- Closes a dry, cored pocket in the side of a robot's elbow casting, and carries the clip that guides the cable harness past it.
- Datum: elbow axis; x forward, z up, in the plane of the casting's milled face.
- Pocket mouth: corners at (81, -16), (206, 74), (226, 100), (150, 100), (138, 84) and (81, 84).
- M5 taps at (75, -22), (76, 90), (146, 107), (236, 105) and (150, 26).
- The face ends at a sloping lower edge from (67.8, -42.6) to (215.8, 63.3), and at z = 98.2 above the pocket's rear part.
- Clip: one M6 insert at (165, 78), foot 20 × 18 mm; it holds a 23 mm bundle 30 mm off the lid.
- A hand may pull on the harness with 100 N.
- Dusty hall, no pressure, no grease.
- 1,500 a year.

Nothing presses on this lid except the harness, so a flat sheet does: 2 mm S235, laser-cut and powder coated. There are no bends.

The outline follows the pocket's mouth and overlaps it by about 11 mm or more all round. That covers the taps and still keeps the lid on the milled face. Its corners are rounded.

Five 5.5 mm holes match the taps. The 6.6 mm hole for the clip lies over the open pocket, so the clip's screw can come from behind and its head has room. The clip therefore goes on before the lid does. The nearest lid screw, at (146, 107), is 35 mm away. Of a 100 N pull straight off the lid, shared by levers among the three screws round the clip, it takes the largest part, about 45 N.

CAD program (FreeCAD, mm):

```python
"""Elbow lid. y runs outward along the elbow axis; the casting's milled face, on which the lid lies, is at y = 84."""

import math

import FreeCAD as App
import Part
from FreeCAD import Vector

CLEAR = {3: 3.4, 4: 4.5, 5: 5.5, 6: 6.6, 8: 9, 10: 11, 12: 13.5, 16: 18, 20: 22}
ELBOW_FAR = 84
ELBOW_LID = [(68, -40, 8), (215, 65, 28), (254, 114, 5), (140, 114, 6), (132, 97, 4), (68, 97, 8)]
LID_SCREWS = [(75, -22), (76, 90), (146, 107), (236, 105), (150, 26)]
LID_CLIP_AT = (165, 78)


def outline(points, y):
    """A closed face at y through (x, z) corners; the third number rounds that corner."""
    corners = [Vector(x, y, z) for x, z, radius in points]
    arcs = []
    for i, corner in enumerate(corners):
        radius = points[i][2]
        before = (corners[i - 1] - corner).normalize()
        after = (corners[(i + 1) % len(corners)] - corner).normalize()
        half = before.getAngle(after) / 2
        inward = (before + after).normalize()
        reach = radius / math.tan(half)
        middle = corner + inward * (radius / math.sin(half) - radius)
        arcs.append((corner + before * reach, middle, corner + after * reach))
    edges = []
    for i, (start, middle, end) in enumerate(arcs):
        edges.append(Part.Arc(start, middle, end).toShape())
        edges.append(Part.LineSegment(end, arcs[(i + 1) % len(arcs)][0]).toShape())
    return Part.Face(Part.Wire(edges))


def discs(points, diameter, y, thickness):
    return [Part.makeCylinder(diameter / 2, thickness, Vector(x, y, z), Vector(0, 1, 0)) for x, z in points]


lid = outline(ELBOW_LID, ELBOW_FAR).extrude(Vector(0, 2, 0))
lid = lid.cut(discs(LID_SCREWS, CLEAR[5], ELBOW_FAR, 2))
lid = lid.cut(discs([LID_CLIP_AT], CLEAR[6], ELBOW_FAR, 2))

result = lid
Part.show(result)
```
